This part carries a slurry pump's impeller below two ball bearings and takes 36 N m at up to 3,600 r/min from a motor above. Heights are from the top of the impeller's hub: the hub, bored 16 mm with a 5 mm keyway, reaches 28 down and is held by an M12 lock nut on a 2.5 mm washer. A face seal for a 20 mm shaft sits at 0 to 32.5, a lip seal at 59 to 66, and 6204 bearings at 68 to 82 and 136 to 150. A 16 mm keyed coupling starts at 151 and has 24 mm of shaft to grip. The impeller pulls downward, and silty water reaches the lower end; 40 a year.

Water and seals call for a stainless steel, and the torque for a strong one: 420 bar, quenched and tempered. At the 16 mm ends, 36 N m gives 45 MPa of torsion before the keyseat's notch effect.

The diameters step down from the middle, so everything slides on from its own end. Between the bearings the shaft is 25 mm. Its lower shoulder rests on the lower bearing's inner ring and so passes the impeller's pull into the housing.

The bearing seats are a light press at 20.01 mm. Below them, the seals' length is 19.97 mm, so the lower bearing slides over it freely and grips only on its seat.

The impeller is clamped against the step from 20 to 16 mm by the M12 thread, and a 25 mm key drives it. A 20 mm key takes the coupling. The shaft is turned from bright bar, its long end against a centre. That alone doesn't suit the lip seal, which rubs at 3.8 m/s: turning leaves a fine spiral that carries oil past the lip, and the tempered bar, at under 30 HRC, is soft enough for the lip to wear a groove. So the length from 57 to 66 is turned 0.3 mm oversize, induction-hardened to at least 45 HRC and then plunge-ground to 19.97 mm: with no feed along the shaft, the wheel leaves no spiral. The lower bearing's seat begins only 2 mm above, where the heat can move it, so it is finished after the hardening.

The model, in CadQuery:

```python
"""Pump shaft; the top of the impeller's hub is at z = 236."""

import cadquery as cq

BEARING = {6204: (20, 28.6, 47, 14), 6205: (25, 33.6, 52, 15)}  # bore, inner ring, outside, width
LEAD = 0.5
RUN = 0.04
PRESS = 0.02
AXLE_D = 25
SHAFT_D = 16
SHAFT_L = 24
COLLAR_L = 8
SHAFT_DROP = COLLAR_L + 2 * SHAFT_L + 1  # from a motor's face to the shoulder of the shaft that it drives
KEY = (5, 5, 20, 3)
LONG_KEY = (5, 5, 25, 3)
POD_BEARING_ZS = (304, 372)
PUMP_MOTOR_Z = 444
IMPELLER_Z = (208, 236, 254)


def keyseat(d, z, key):
    """The pocket for a key whose middle is at z, on the +x side of a shaft."""
    return (
        cq.Workplane("YZ")
        .workplane(offset=d / 2 - key[3])
        .center(0, z)
        .slot2D(key[2], key[0], 90)
        .extrude(key[1])
    )


PUMP_SHOULDER = PUMP_MOTOR_Z - SHAFT_DROP
IMPELLER_KEY_Z, PUMP_KEY_Z = IMPELLER_Z[1] - LONG_KEY[2] / 2, PUMP_SHOULDER + SHAFT_L / 2
PUMP_SHAFT_END = IMPELLER_Z[0] - 19
PUMP_SHAFT_TOP = PUMP_SHOULDER + SHAFT_L
END_CHAMFER = 1.3

journal, slim, low, lower_top = BEARING[6204][0] + PRESS / 2, SHAFT_D - PRESS, IMPELLER_Z[0] + 1, POD_BEARING_ZS[0] + BEARING[6204][3]
land = journal - RUN

# Half the section, as (diameter, z)
section = [
    (0, PUMP_SHAFT_END),
    (12 - 2 * END_CHAMFER, PUMP_SHAFT_END),
    (12, PUMP_SHAFT_END + END_CHAMFER),
    (12, low - 3),
    (9.4, low - 3),
    (9.4, low),
    (slim - 2 * LEAD, low),
    (slim, low + LEAD),
    (slim, IMPELLER_Z[1]),
    (land - 2 * LEAD, IMPELLER_Z[1]),
    # The lip seal's land, z = 293 to 302: induction-hardened to at least 45 HRC, then plunge-ground to journal - RUN.
    (land, IMPELLER_Z[1] + LEAD),
    (land, POD_BEARING_ZS[0] - 2),
    (journal, POD_BEARING_ZS[0]),
    (journal, lower_top),
    (AXLE_D, lower_top),
    (AXLE_D, POD_BEARING_ZS[1]),
    (journal, POD_BEARING_ZS[1]),
    (journal, PUMP_SHOULDER - LEAD),
    (journal - 2 * LEAD, PUMP_SHOULDER),
    (slim, PUMP_SHOULDER),
    (slim, PUMP_SHAFT_TOP - LEAD),
    (slim - 2 * LEAD, PUMP_SHAFT_TOP),
    (0, PUMP_SHAFT_TOP),
]

result = (
    cq.Workplane("XZ")
    .polyline([(d / 2, z) for d, z in section])
    .close()
    .revolve(360, (0, 0, 0), (0, 1, 0))
    .cut(keyseat(SHAFT_D, IMPELLER_KEY_Z, LONG_KEY))
    .cut(keyseat(SHAFT_D, PUMP_KEY_Z, KEY))
)
```
